Where the shaft of an oil shock leaves its barrel, two O-rings seal it. They must not carry side load, so each is followed by a guide ring.

- Shaft: stainless steel, ground to 6 mm, sliding up to 45 mm.
- Housing: 9.4 mm bore, 10 mm deep from its floor to the screwed cap. The last 1.8 mm before the cap widen as a lead-in.
- Order from the floor: O-ring, guide, O-ring, guide.
- O-rings: 6 × 2 mm. Both must lie in the plain part of the bore and need a little room to spread.
- Silicone oil inside, dirt and water outside.
- Guides must drop in by hand when the seals are changed.
- 96 a year.

The 10 mm of depth have to hold two seals and two guides. I give each O-ring 2.5 mm, since the bore squeezes its 2 mm cord to 1.7 mm and spreads it to about 2.3 mm. That leaves 2.5 mm for each guide.

With this split the second seal ends 7.5 mm from the floor, before the lead-in begins at 8.2 mm. Only the outer guide reaches into the widened part, and its first 0.7 mm still sits in the plain bore.

Longer guides, of 2.8 mm, would leave each seal 2.2 mm, which is too tight: they would pinch the cord, and it would drag on the shaft. The O-ring's 79 mm³ would fill 87% of the 90 mm³ between shaft and bore, and 95% with the cord at its upper limit of 2.08 mm; 85% is the usual most. Of its 2.5 mm each O-ring fills 77%, or 84% at the limit.

Acetal runs on ground steel with little friction and does not scratch it. The ring is turned and reamed from rod. Its bore is 6.1 mm and its outside 9.3 mm: a tenth of play on each, so that it slides on the shaft and drops into the housing by hand. The shape is a plain ring, which fits either way round.

The model, in FreeCAD:

```python
"""Shaft guide."""

import FreeCAD as App
import Part
from FreeCAD import Vector

GLAND_BORE = 9.4
GUIDE_LENGTH = 2.5  # leaves each O-ring 2.5 mm, with room to spread

outer = Part.makeCylinder(GLAND_BORE / 2 - 0.05, GUIDE_LENGTH)
bore = Part.makeCylinder(3.05, GUIDE_LENGTH)

result = outer.cut(bore)
Part.show(result)
```
